Secures a straight-toothed pinion on the end of a reducer shaft, in a drive that reverses all day. Two drives a machine, so 240 a year.

- Shaft: 20 mm in diameter, with an M6 thread 15 mm deep in its end. It ends 0.5 mm inside the pinion's face.
- Pinion: 20 mm bore, 35 mm across the roots of its teeth, resting against a shaft shoulder at the far side.
- The keyway in the pinion reaches 12.8 mm from the axis and is open at the end.
- In one of the drives a fixed plate stands only 6 mm from the pinion's face. Screw and washer together must fit in there.
- A rack runs in the teeth, which must stay free.
- Oil and fine chips are present.

Room in front of the pinion sets the form. With 6 mm to the plate, a normal screw head on a washer does not fit, so the head is sunk. A disc 5 mm thick takes an M6 countersunk head flush, and 1 mm stays free. The cone is 3.4 mm deep, which leaves 1.6 mm of straight hole under it.

The diameter is 28 mm. That covers the open keyway, whose corners reach a 26.3 mm circle, so the key cannot creep out. It also stays inside the 35 mm root circle, clear of the rack.

Because the shaft ends 0.5 mm short, the washer presses on the pinion and clamps it against its shoulder. An M6 × 16 screw finds 10.5 mm of thread. It is set with thread locker on clean, dry threads, since so short a screw would work loose as the drive reverses.

Free-cutting steel bar is turned, drilled and parted, then faced on the seat. Zinc protects it.

The model, in CadQuery:

```python
"""Pinion washer."""

import cadquery as cq

CLEAR = {3: 3.4, 4: 4.5, 5: 5.5, 6: 6.6, 8: 9, 10: 11, 12: 13.5}
SUNK_HEAD = 2.24
END_WASHER_D = 28
END_WASHER_T = 5


def countersink(body, size):
    """For ISO 10642 heads."""
    return body.faces(">Z").workplane().cskHole(CLEAR[size], SUNK_HEAD * size, 90)


part = (
    cq.Workplane("XY")
    .circle(END_WASHER_D / 2)
    .extrude(-END_WASHER_T)
    .faces(">Z")
    .edges()
    .chamfer(0.5)
)

result = countersink(part, 6)
```
